When a prosthetic knee straightens, a steel link comes to rest on this pad. Datum: the centre of the pad's cup, on the cup's floor.

- **Cup:** 18 mm across, open towards the link, with a 1 mm radius at its root. Its wall stands 6.2 mm high.
- **Floor:** a 5 mm hole, 2.7 mm deep, 3 mm behind the centre.
- **Link:** its flat rear edge stops 2.2 mm in front of the centre. The edge begins 0.5 mm above the floor and is about 6 mm high.
- **Load:** 3.6 kN at each step, 6.1 kN in the proof test.
- **Setting:** the stopping point must be adjustable in steps of 0.05 mm by exchanging the pad.
- **Quantity:** 3,000 a year, spread over several grades.

Contact pressure decides the material. The flat is 17.5 mm long and meets the link over about 6.2 mm, or nearly 110 mm². That makes 33 MPa in walking and 56 MPa at proof load. An elastomer can't bear this; glass-filled nylon can, and it is quieter than steel on steel.

The pad is an 18 mm disc, 6.7 mm thick, cut off by the flat. The cup's wall supports its round back. A 1 mm chamfer clears the radius at the cup's root, so the pad sits fully on the floor.

A 5.1 mm peg presses into the hole. Since it lies off centre, the pad can't turn and its flat stays parallel to the link.

The pad is milled from plate, with outline and flat cut in one set-up. Another grade then needs only a new position for the flat, where a mould would need an insert.

CAD program (build123d, mm):

```python
"""Extension stop. Its back lies on z = 0 round the cup's centre, and its flat looks to -X."""

from build123d import *

FRONT_LENGTH, FRONT_LEAN = 87, 11
D = Vector(-24, 32.5)  # lower front pivot
A = D + Vector(0, FRONT_LENGTH).rotate(Axis.Z, -FRONT_LEAN)  # upper front pivot
SEAT_LEAD = 0.3
EYE_R = 9
CUP = Vector(-10, 46)
CUP_ROOT = 1
STOP_R, STOP_T, STOP_EDGE = 9, 6.7, 1
PEG_D = 5
PEG_LENGTH = 2.6
PEG_OFFSET = 3
PEG_GRIP = 0.1
ALONG_LINK = (A - D).normalized()
BEHIND_LINK = ALONG_LINK.rotate(Axis.Z, -90)
STOP_FLAT = (CUP - D).dot(BEHIND_LINK) - EYE_R  # from the cup's centre to the front link's rear face
UNDER = (Align.CENTER, Align.CENTER, Align.MAX)


def rims(part, axis, at):
    """The edges that lie wholly in the plane square to that axis at that place."""
    index = tuple(axis.direction).index(1)
    return part.edges().filter_by(lambda e: all(abs(tuple(e @ t)[index] - at) < 1e-4 for t in (0, 0.3, 0.6, 1)))


with BuildPart() as part:
    with BuildSketch():
        Circle(STOP_R)
        split(bisect_by=Plane.YZ.offset(-STOP_FLAT))
    extrude(amount=STOP_T)
    fillet(rims(part, Axis.Z, STOP_T).sort_by(SortBy.LENGTH)[-1], STOP_EDGE)
    chamfer(rims(part, Axis.Z, 0).sort_by(SortBy.LENGTH)[-1], CUP_ROOT)
    with Locations((PEG_OFFSET, 0, 0)):
        Cylinder((PEG_D + PEG_GRIP) / 2, PEG_LENGTH, align=UNDER)
    chamfer(rims(part, Axis.Z, -PEG_LENGTH), SEAT_LEAD)

result = part.part
```
